This piece holds a drone's battery in the nose, as far forward as it will go. Dimensions in mm from the body's axis: y aft from the nose tip, z up.
- Battery: 44 wide, 44 high, 80 long, its long edges rounded at 11, 310 g, lying at y 29 to 109. It must stay put at 3 g (9 N) in any direction.
- Two straps, 16 x 1, go round battery and tray at y 76 and 100.
- The tray is bonded on three cross beams, 6 wide, at y 58, 88 and 121.75, with their tops at z −13.6.
- A shelf above, at y 57 to 75, has its underside at z 35.3. The battery comes in through an opening behind it and slides forward beneath.
- A camera and its bracket, 23 wide, reach back to y 31 at the tray's height.
- The side walls are 34 from the centreline at y 26, and further out behind.
- Fifty a year.

Height decides this tray. From the beams at z −13.6 to the shelf at 35.3 there are 48.9 mm, and the battery takes 44. A 1.6 mm floor leaves 3.3 mm for lifting the battery over a rear stop, so that stop is 3 mm high. The front stops and side rails are 4 mm, because the battery never passes over them. Its rounded edges leave 2.8 mm to the rails at that height, so the straps are what holds it sideways: at a friction of 0.25, 9 N takes 36 N of clamping, or 9 N in each of the straps' four sides, which a hand pulls with ease.

The floor is 53 mm wide and runs from y 26 to 125, over all three beams. Its front is forked, 25 mm wide and back to y 34, which clears the camera and its bracket by 3 mm behind and 1 mm at each side. Slots of 2.4 x 18 mm let the straps round the floor close to the battery's sides, and a window in the middle saves weight.

It is laser-sintered in PA12: stops, rails and slots come in one piece without tooling, and 9 N is a light load for it.

The model, in CadQuery:

```python
"""Battery tray. Forked at the front, round the lower camera."""

import cadquery as cq

SIDES = (1, -1)  # left, right
SEAM = 0.3
CAMERA_W = 19
BRACKET_T = 2
TRAY_Z = -12
TRAY_T = 1.6
CELL_D, CELL_L, PACK_CAPS = 22, 71, (2.5, 6.5)  # 21700 cells in their sleeve; the rear cap holds fuse and protection board
BATTERY, BATTERY_Y = (2 * CELL_D, CELL_L + sum(PACK_CAPS), 2 * CELL_D), 69  # as far forward as the dome allows, for the balance
BATTERY_TRAY_W, BATTERY_TRAY_Y, PACK_STOP, PACK_RAIL_H = 53, (26, 125), (24, 3), 4  # stops at both ends; the pack is lifted over the rear one
STRAP_W, STRAP_T, STRAP_YS = 16, 1, (76, 100)


def about(middle, size):
    return middle - size / 2, middle + size / 2


def block(x, y, z):
    size = [max(span) - min(span) for span in (x, y, z)]
    return cq.Workplane("XY", origin=(min(x), min(y), min(z))).box(*size, centered=False)


def rounded_plate(width, length, radius, y):
    return (
        cq.Workplane("XY", origin=(0, y, TRAY_Z - TRAY_T))
        .rect(width, length)
        .extrude(TRAY_T)
        .edges("|Z")
        .fillet(radius)
    )


(y0, y1), (front, rear) = BATTERY_TRAY_Y, about(BATTERY_Y, BATTERY[1])
rail, fork = BATTERY[0] / 2 + SEAM, CAMERA_W / 2 + BRACKET_T + 1

strap_slots = (
    cq.Workplane("XY", origin=(0, 0, TRAY_Z - TRAY_T))
    .pushPoints([(side * (rail + STRAP_T / 2), y) for side in SIDES for y in STRAP_YS])
    .rect(STRAP_T + 1.4, STRAP_W + 2)
    .extrude(TRAY_T)
)
piece = (
    rounded_plate(BATTERY_TRAY_W, y1 - y0, 2, (y0 + y1) / 2)
    .cut(rounded_plate(2 * fork, 16, 2, y0))
    .cut(rounded_plate(14, 62, 4, BATTERY_Y + 3))
    .cut(strap_slots)
)
for side in SIDES:
    piece = piece.union(
        block((side * rail, side * (rail + TRAY_T)), (y0, STRAP_YS[0] - STRAP_W / 2 - 2), (TRAY_Z, TRAY_Z + PACK_RAIL_H))
    ).union(
        block((side * fork, side * rail), (y0, front), (TRAY_Z, TRAY_Z + PACK_RAIL_H))
    )
piece = piece.union(
    block(about(0, PACK_STOP[0]), (rear + SEAM, rear + SEAM + 3), (TRAY_Z, TRAY_Z + PACK_STOP[1]))
)

result = piece
```
